Six of these hold a clear guard in front of the live bars of a switch cabinet, three on each side. One shape should serve left and right. 1,800 a year.

- The cabinet's side rails have 4.3 mm holes at a pitch of 25, for 5.5 tapping screws. The nearest two lie 20 and 45 behind the plane on which the guard's posts stand.
- A post with an M6 thread stands on the bracket, 71.5 from the face of the rail.
- On one side a wiring duct is also screwed to the brackets, by 4.2 tapping screws 31.5 from the rail.
- Bare live bars begin 110 from the rail; stay at least 20 away from them.
- Somebody leans on the guard with 300 N, spread over the six posts.
- Dry, indoors.

The rail and the plane of the posts stand at right angles, so the bracket is a plain angle, with one fold and a leg for each. It is cut and folded from galvanised sheet, and needs no coating afterwards.

Each post brings 50 N, about 70 mm from the fold. On a strip 30 wide and 2 thick the weakest section is at the first screw's 6 mm hole, with 50 × 70 / 16 = 219 MPa, not far below what it bears. In 1.5 mm sheet it would be 389 MPa, too much for this soft steel.

The long leg ends 83.5 mm from the rail, just past the post, and leaves 26 mm to the bars. The short leg is 55 long and has two 6 mm holes, so the bracket can't swivel. The post's hole is 6.6; that for the duct is 3.3, as its screw cuts its own thread.

All holes lie on the middle line. Turned over, the same piece fits the other side, where the duct's hole stays empty.

CAD program (CadQuery, mm):

```python
"""Guard bracket. One leg lies on a side rail, at x = 0; the other carries a post of the guard and, on the right, the duct."""

import cadquery as cq

CLEAR = {3: 3.4, 4: 4.5, 5: 5.5, 6: 6.6, 8: 9, 10: 11, 12: 13.5}
SHEET = 1.5
FRAME_X = 490
PROFILE = 45
GRID = 25
SIDE_RAIL_X = FRAME_X - PROFILE - SHEET  # the face that things are bolted to
GUARD_POST_X = 372
BRACKET_SHEET = 2
PLATE_SCREW = 20
DUCT = (40, 60)
DUCT_X = (-80, 432)
RISER_X = DUCT_X[1] - DUCT[0] / 2

t, post = BRACKET_SHEET, SIDE_RAIL_X - GUARD_POST_X
length, height = post + 12, PLATE_SCREW + GRID + 10

bracket = (
    cq.Workplane("XY")
    .polyline([(0, 0), (length, 0), (length, t), (t, t), (t, height), (0, height)])
    .close()
    .extrude(30 / 2, both=True)
    .edges(cq.selectors.NearestToPointSelector((0, 0, 0)))
    .fillet(2 * t)
    .edges(cq.selectors.NearestToPointSelector((t, t, 0)))
    .fillet(t)
)

rail_holes = (
    cq.Workplane("YZ")
    .pushPoints([(PLATE_SCREW + k * GRID, 0) for k in (0, 1)])
    .circle(6 / 2)
    .extrude(t)
)
post_hole = cq.Workplane("XZ").center(post, 0).circle(CLEAR[6] / 2).extrude(-t)
duct_hole = cq.Workplane("XZ").center(SIDE_RAIL_X - RISER_X, 0).circle(3.3 / 2).extrude(-t)

result = bracket.cut(rail_holes).cut(post_hole).cut(duct_hole)
```
